- One of the spring contacts in an RJ45 socket: it carries current from a plug's blade to a circuit board.
- Datum (mm): y=0 at the socket's face; z=0 is 0.4 below the underside of the 1.2 thick board.
- Board: 0.8 plated hole at y=8.0.
- Plastic carrier: a 0.42 wide seat from y=6.4 grips the leg, whose underside lies at z=1.9. A 0.72 wide groove leads round a nose whose front is at y=3.1 and up a 24° slope.
- Rear comb: 0.6 wide slot; its lip, at z=7.6 and y=11.5 to 12.3, must hold the tip down by 0.2.
- Neighbouring contacts: 1.02 pitch, 1,000 V between them.
- The blade presses from above and bends the spring by about 0.85; at least 1 N is wanted, for 750 matings.
- Current: 1.5 A.
- 8,000,000 a year.

A spring that also conducts and is bent tightly points to phosphor bronze strip, 0.35 thick, cut and formed in a progressive die and plated with gold over nickel for the wiping.

The width is 0.46, which the seat grips by 0.02 a side and which leaves 0.56 to the next contact. Round the nose, where bending is greatest, it grows to 0.66. That lowers the stress there by 30 % and still leaves a 0.36 gap. All main bends have an inside radius of 0.7, twice the thickness.

The spring arm is 9.1 long at 24° and ends, when free, 0.2 above the comb's lip, which gives the preload. I estimate 1.3 N at 0.85 of bending, to be tested.

The tail's diagonal is 0.58, so it drops freely into the 0.8 hole. At 0.12 µΩ·m, even its full 18 mm of 0.16 mm² strip has only 0.12 x 18 / 0.16 = 13.5 mΩ, or 30 mW at 1.5 A.

The part in OpenSCAD (millimetres):

```openscad
// Short contact.

$fn = 96;

SHORT_TAIL_Y = 8.0;
CONTACT_T = 0.35;
CONTACT_W = 0.46;
BEAM_ANGLE = 24;
BEAM_L = 9.1;
BEND_R = 2 * CONTACT_T;
BEND_Y = 3.6;
NOSE_BEND = 150;
BEND_FLAT = 0.4;
LEG_Z = 3.0;
TAIL_END = 1.1;
NOSE_W = 0.66;  // wider round the nose, where it is bent most
TAPER_L = 1.0;
CARRIER_END = 14.2;
COMB_TOP = 9.7;

// The corners of a symmetric outline, from those of its right half.
function mirrored(half) =
    concat(half, [for (i = [len(half) - 1 : -1 : 0]) [-half[i][0], half[i][1]]]);

// A contact's tail length, then each bend with the straight after it: leg, nose and beam.
function contact_runs(tail_y) = [
    LEG_Z - BEND_R - TAIL_END,
    [
        [90, tail_y - CONTACT_T / 2 - BEND_R - BEND_Y],
        [-NOSE_BEND, BEND_FLAT],
        [BEAM_ANGLE + NOSE_BEND - 180, BEAM_L]
    ]
];

// The station at the end of a straight.
function run(s, length) =
    [s[0] + length * cos(s[2]), s[1] + length * sin(s[2]), s[2]];

// The station at the end of a bend.
function turn(s, angle) =
    let (radius = sign(angle) * (BEND_R + CONTACT_T / 2), turned = s[2] + angle)
    [
        s[0] + radius * (sin(turned) - sin(s[2])),
        s[1] + radius * (cos(s[2]) - cos(turned)),
        turned
    ];

// The stations from s onwards, through the bends from number i.
function follow(s, bends, i = 0) =
    i == len(bends) ? [s] :
    let (
        angle = bends[i][0],
        steps = ceil($fn * abs(angle) / 360),
        arc = [for (k = [1 : steps]) turn(s, angle * k / steps)]
    )
    concat([s], arc, follow(run(arc[steps - 1], bends[i][1]), bends, i + 1));

// The stations along the middle of the strip, as [y, z, heading].
function centre_line(tail_y) =
    let (runs = contact_runs(tail_y), start = [tail_y, 0, 90])
    concat([start], follow(run(start, runs[0]), runs[1]));

// The centre line's points, moved to the left by the offset.
function strip_side(stations, offset) =
    [for (s = stations) [s[0] - offset * sin(s[2]), s[1] + offset * cos(s[2])]];

stations = centre_line(SHORT_TAIL_Y);
left = strip_side(stations, CONTACT_T / 2);
right = strip_side(stations, -CONTACT_T / 2);

// up one side of the strip and back down the other
module profile() {
    polygon(concat(left, [for (i = [len(right) - 1 : -1 : 0]) right[i]]));
}

module plan() {
    polygon(mirrored([
        [NOSE_W / 2, 0],
        [NOSE_W / 2, BEND_Y],
        [CONTACT_W / 2, BEND_Y + TAPER_L],
        [CONTACT_W / 2, CARRIER_END]
    ]));
}

intersection() {
    rotate([90, 0, 90])
        linear_extrude(height = 2 * NOSE_W, center = true)
            profile();
    linear_extrude(height = COMB_TOP)
        plan();
}
```
